A depth camera has to be held on the front of a rover's mast, a 30 mm square profile whose 8 mm slot takes M6 nuts. The camera is 90 mm wide, 25 mm high and 25 mm deep, and its back stands 5 mm off the mast's face. In the middle of its foot is a 1/4-20 thread, 7 mm deep. Its height will be tuned for each grower. A careless hand may press down on its front edge, 30 mm from the mast, with 100 N. The air is damp and warm, and 30 are needed a year.

The careless hand decides the metal. 100 N at 30 mm bends the upright leg with about 2.9 N m, and at its screw hole only 21 mm of width is left. In 2 mm sheet that is 14 mm³, or 207 MPa. 5052 aluminium would yield at about 190, while S355 holds to 355. I keep the sheet at 2 mm, so a short camera screw still finds most of the 7 mm thread.

It is one laser-cut strip with one bend. The shelf is 28 mm wide and 28 mm deep, inside the camera's outline, with its hole 17.5 mm from the mast under the camera's middle. The leg drops 40 mm and has one hole 30 mm down, so loosening a single M6 screw lets the bracket slide along the slot. Both holes are 7 mm. The free corners are rounded to 5 mm, and zinc plating protects the steel.

The part in build123d (millimetres):

```python
"""Camera bracket. The origin is where its top meets the mast's face."""

from build123d import *

SHEET = 2
BEND_R = 2
SHEET_HOLE = 7
CAMERA_D = 25
CAMERA_GAP = 5
SHELF_W, SHELF_REACH, SHELF_DROP, SHELF_SCREW, SHELF_R = 28, 28, 40, 30, 5


def outline(points, plane=Plane.XY):
    """A closed sketch; a corner's third number is its chamfer, a fourth is its radius."""
    with BuildSketch(plane) as sketch:
        Polygon(*[p[:2] for p in points], align=None)
        for p in (p for p in points if len(p) > 2):
            corner = sketch.vertices().sort_by_distance((*p[:2], 0))[0]
            chamfer(corner, p[2]) if len(p) == 3 else fillet(corner, p[3])
    return sketch.sketch


def folded(points, plane):
    """The section of folded sheet: points follow its outer face, with the metal on their left."""
    ways = [(Vector(b) - Vector(a)).normalized() for a, b in zip(points, points[1:])]
    lefts = [Vector(-w.Y, w.X) for w in ways]
    shifts = [lefts[0], *(a + b for a, b in zip(lefts, lefts[1:])), lefts[-1]]
    turns = [0, *(a.cross(b).Z for a, b in zip(ways, ways[1:])), 0]
    inner = [(p[0] + SHEET * s.X, p[1] + SHEET * s.Y) for p, s in zip(points, shifts)]
    bent = lambda line, way: [(*p, 0, BEND_R + SHEET * (t * way > 0)) if t else p for p, t in zip(line, turns)]
    return outline(bent(points, 1) + bent(inner, -1)[::-1], plane)


SHELF_HOLE, SHELF_SECTION = CAMERA_GAP + CAMERA_D / 2, [(0, -SHELF_DROP), (0, 0), (-SHELF_REACH, 0)]

with BuildPart() as bracket:
    extrude(folded(SHELF_SECTION, Plane.YZ), SHELF_W / 2, both=True)
    fillet(bracket.edges().filter_by(Axis.Z).group_by(Axis.Y)[0] + bracket.edges().filter_by(Axis.Y).group_by(Axis.Z)[0], SHELF_R)
    with Locations((0, -SHELF_HOLE, 0), Location((0, 0, -SHELF_SCREW), (-90, 0, 0))):
        Hole(SHEET_HOLE / 2, SHEET)

result = bracket.part
```
